In a robot joint the gear runs in grease right next to an open motor. Something must part the two rooms. z = 0 is the housing's shoulder for the gear, positive toward the motor.

- Housing: bore 108.05 mm from z = 0 into the motor's room, its edge broken by 0.5 mm.
- Gear: its fixed brim lies on the shoulder outside 114 mm diameter. Between 114 and 81 mm a flexing steel wall begins at z = −3.4. Inside 81 mm there is free depth.
- Motor: the winding begins at z = 1 and is 103 mm across.
- Shaft: a ground track, 40 mm across, up to 2,020 rpm. A standard seal 40 × 47 × 4 mm runs on it.
- No pressure, only flung grease. The wall must stay put without screws, as there is no room for heads.
- 6,000 a year.

Between flexing gear wall and winding there are 4.4 mm, so the partition is a web 1.2 mm thick. It lies from z = −1.2 to 0, which leaves 2.2 mm to the gear and 1 mm to the winding.

A press fit replaces screws. A rim 4 mm long and 108.13 mm across goes into the 108.05 mm bore with 0.08 mm of interference. Its inside is 105 mm, so it passes round the winding. The web stands out to 110.5 mm and stops on the housing's shoulder, still within the gear's 114 mm opening.

The seal sits in a collar on the gear's side, where there is depth: 47 mm inside with a 1.5 mm wall. The web's 42 mm hole gives the seal a shoulder and clears the shaft by 1 mm.

Rim and collar must be concentric, or the seal runs off centre, so the piece is turned from thick 6061-T6 tube.

The part in FreeCAD (millimetres):

```python
"""Large grease wall. Shuts the gear's grease room off from the motor, and carries the shaft seal.
The housing's shoulder, z = 0 in the brief, lies at z = -32.8 here; positive is toward the motor in both."""

import FreeCAD as App
import Part
from FreeCAD import Vector

BOND = 0.05
PRESS = 0.04
EDGE = 0.5
SHAFT_SEAL, GREASE_WEB, GREASE_RIM = 4, 1.2, 4

out = 89.3  # output face
hub = 14.5
gear_length = 42
stator_d = 108
tube = 25

cam_seat = tube + 12
bearing = tube + 22
seal_land = cam_seat + 3
spline_z = hub - out
seat = spline_z + gear_length
seal_z = seat - GREASE_WEB - SHAFT_SEAL


def lands(z, *steps, bore=False, edge=EDGE):
    """An outline of (diameter, z) from z upward through steps of (diameter, up to z), with a lead-in on each corner that stands out."""
    way, points = (-1 if bore else 1), []
    for k, (d, end) in enumerate(steps):
        first, last = (min(edge, 0.3 * way * (d - steps[n][0])) if 0 <= n < len(steps) else edge for n in (k - 1, k + 1))
        points += [(d - 2 * way * first, z), (d, z + first)] if first > 0 else [(d, z)]
        points += [(d, end - last), (d - 2 * way * last, end)] if last > 0 else [(d, end)]
        z = end
    return points


def half_section(outside, inside):
    """The face that revolves into a round piece."""
    points = [Vector(-d / 2, 0, z) for d, z in inside + outside[::-1]]
    return Part.Face(Part.makePolygon(points + points[:1]))


def grease_wall_outline():
    start, web = seal_z - EDGE, seat - GREASE_WEB
    return (lands(start, (bearing + 3, web), (stator_d + 2.5, seat), (stator_d + BOND + 2 * PRESS, seat + GREASE_RIM), edge=0.3),
            lands(start, (bearing, web), (seal_land + 2, seat), (stator_d - 3, seat + GREASE_RIM), bore=True, edge=0.3))


wall = half_section(*grease_wall_outline()).revolve(Vector(0, 0, 0), Vector(0, 0, 1), 360)

result = wall
Part.show(result)
```
